This pinion sits in the middle of a servo's gear train and turns freely on a fixed 1.0 mm hardened pin. Take heights from its lower end, which rests on another gear.

Input: a brass wheel, 0.8 thick, fixed at the bottom, brings up to 0.05 N m at stall. Output: a case-hardened wheel of 25 teeth, module 0.3, 20°, shift +0.1, tips 8.16 across, 5.25 mm away, with its face from 1.05 to 2.25. The step is 2.78:1, and the driven wheel comes down into mesh from above.

Nothing else stands above it on this pin: the next thing is the cover's post, at 5.75, and the pinion must not climb out of mesh. Lubrication is grease. Our shop can harden such parts but can't grind a 1 mm bore afterwards. Yearly need: 200,000.

Its partner is hard and only 1.2 mm wide, and the 34 N left between them after friction press the flanks together at about 1,600 MPa. Only a hardened surface lasts there, so the pinion is hobbed from 16MnCr5 and case-hardened. The bore moves in the quench and can't be ground, so it is reamed to 1.04. That is more play than I'd like on a 1.0 pin, but it won't seize.

Nine teeth give the ratio. So few would be undercut, and a shift of +0.45 nearly cures that and helps to fill the 5.25 centres. The tips are 3.51 across.

The mesh needs little more than 2 mm of height, yet the pinion is 5.6 long. It serves as its own spacer: 0.15 below the post, it can't climb. The lowest 0.8 is turned down to 3.0 across, and the tooth stumps hold the wheel. The tips are chamfered at the top for the driven wheel's entry.

The model, in FreeCAD:

```python
"""Third pinion."""

import math
import FreeCAD as App
import Part
from FreeCAD import Vector

module, pressure_angle = 0.3, 20  # the first meshes would take 0.2 to 0.25
close_backlash = 0.01  # each tooth is that much thinner; this pinion and its driven wheel run closer, since the pin's hole in the cover is a slot along their line of centres and gives them room
teeth, shift, addendum = 9, 0.45, 0.9

tip_d = module * (teeth + 2 * addendum + 2 * shift)
root_d = module * (teeth - 2.5 + 2 * shift)
# Where a wheel sits on a pinion, the teeth are turned down to 0.6 of their height and serve as a spline.
stub_d = round(root_d + 0.6 * (tip_d - root_d), 1)

deck_z = 17.9
deck_gap = 0.15
gear_gap = 0.25
end_float = 0.15
first_wheel_t, second_wheel_t, third_wheel_t, fourth_wheel_t, output_gear_t = 1.1, 0.6, 0.8, 1.2, 3.0
first_z = deck_z + deck_gap
second_z = first_z + first_wheel_t + gear_gap
third_z = second_z + second_wheel_t + gear_gap
fourth_z = third_z + third_wheel_t + gear_gap
output_gear_z = fourth_z + fourth_wheel_t + gear_gap
output_gear_top = output_gear_z + output_gear_t
post_z = output_gear_top + gear_gap  # underside of the cover's pin posts
third_pinion_l = post_z - end_float - third_z
mesh_chamfer = 0.2  # on the pinions' upper ends, where the next wheel slides in
short_pin_d = 1.0
hard_bore = short_pin_d + 0.04  # the third pinion moves in the quench and is too small to grind inside


def tooth_points():
    """Radius and half angle along an involute flank: at the root, where the involute starts, half way up and at the tip."""
    alpha, pitch_r = math.radians(pressure_angle), module * teeth / 2
    base_r, root_r, tip_r = pitch_r * math.cos(alpha), root_d / 2, tip_d / 2
    thick = module * (math.pi / 2 + 2 * shift * math.tan(alpha)) - close_backlash

    def half_angle(r):
        at = math.acos(base_r / max(r, base_r))
        return math.degrees(thick / (2 * pitch_r) + math.tan(alpha) - alpha - math.tan(at) + at)

    start_r = max(base_r, root_r) if base_r > root_r + 0.02 else root_r
    return [(r, half_angle(r)) for r in (root_r, start_r, (start_r + tip_r) / 2, tip_r)]


def polar(r, angle):
    return Vector(r * math.cos(math.radians(angle)), r * math.sin(math.radians(angle)), 0)


def gear_outline():
    """Involute teeth, the first one on +x."""
    root, start, middle, tip = tooth_points()
    pitch = 360 / teeth
    edges = []
    for k in range(teeth):
        up = [polar(r, k * pitch - half) for r, half in (root, start, middle, tip)]
        down = [polar(r, k * pitch + half) for r, half in (tip, middle, start, root)]
        next_root = polar(root[0], (k + 1) * pitch - root[1])
        if start != root:
            edges.append(Part.LineSegment(up[0], up[1]).toShape())
        edges.append(Part.Arc(up[1], up[2], up[3]).toShape())
        edges.append(Part.Arc(up[3], polar(tip[0], k * pitch), down[0]).toShape())
        edges.append(Part.Arc(down[0], down[1], down[2]).toShape())
        if start != root:
            edges.append(Part.LineSegment(down[2], down[3]).toShape())
        edges.append(Part.Arc(down[3], polar(root[0], (k + 0.5) * pitch), next_root).toShape())
    return Part.Face(Part.Wire(edges))


def tip_chamfer(top):
    """The ring that is turned off a pinion's upper end."""
    outer_r, inner_r = tip_d / 2 + mesh_chamfer, tip_d / 2 - mesh_chamfer
    profile = Part.makePolygon([
        Vector(inner_r, 0, top),
        Vector(outer_r, 0, top - 2 * mesh_chamfer),
        Vector(outer_r, 0, top),
        Vector(inner_r, 0, top),
    ])
    return Part.Face(profile).revolve(Vector(0, 0, 0), Vector(0, 0, 1), 360)


overall = third_pinion_l
stub_l = third_wheel_t
bore = hard_bore

pinion = gear_outline().extrude(Vector(0, 0, overall))
stub_ring = Part.makeCylinder(tip_d, stub_l).cut(Part.makeCylinder(stub_d / 2, stub_l))
pinion = pinion.cut(stub_ring)
pinion = pinion.cut(tip_chamfer(overall))
pinion = pinion.cut(Part.makeCylinder(bore / 2, overall + 2, Vector(0, 0, -1)))

result = pinion.removeSplitter()
Part.show(result)
```
